- Stiffens a motor bracket that hangs from a frame and is loaded off its own plane.
- The bracket is an upright steel plate, 8 mm thick, welded under a 40 x 40 mm cross member that runs at right angles to it.
- Datum: the corner where the bracket's loaded face meets the cross member's lower edge, on that member's front wall.
- The front wall rises 40 mm from the datum. The bracket's face goes down more than 100 mm from it.
- A rod pulls up or down, parallel to the bracket's face and 48 mm from its mid-thickness, with up to 3.2 kN.
- Dry to damp, inside a skin. One per machine, 40 machines a year.

The offset rod bends the bracket sideways with 3,200 N x 48 mm = 154 N m, and a hanging plate is weak in that direction. A triangular web on the loaded side turns this into edgewise load.

It is laser-cut from 4 mm S235 and welded to both neighbours. The legs are 80 mm: down the bracket's face and out along the cross member. Where it leaves the member, the section is 80 x 4 mm, or 4,270 mm³, which gives 36 MPa.

Above the datum it laps 25 mm up the member's front wall. That leaves 15 mm of wall above it for the weld. The lower tip is blunt, 10 mm wide, so that the weld doesn't burn it away.

The model, in FreeCAD:

```python
"""Lift gusset. Braces the lift motor's plate to the cross member's front wall, on the side where the rod pulls."""

import FreeCAD as App
import Part
from FreeCAD import Vector

GUSSET, GUSSET_LAP, GUSSET_TOE, GUSSET_T = 80, 25, 10, 4  # beside the lift motor's plate: its legs, its lap on the cross member, its blunt tip
thick = GUSSET_T
outline = [(0, -GUSSET), (GUSSET_TOE, -GUSSET), (GUSSET, 0), (GUSSET, GUSSET_LAP), (0, GUSSET_LAP)]
corner = 2

points = [Vector(x, y, 0) for x, y in outline]
part = Part.Face(Part.makePolygon(points + points[:1])).extrude(Vector(0, 0, thick))
upright = [e for e in part.Edges if e.BoundBox.ZLength > thick / 2]
result = part.makeFillet(corner, upright)
Part.show(result)
```
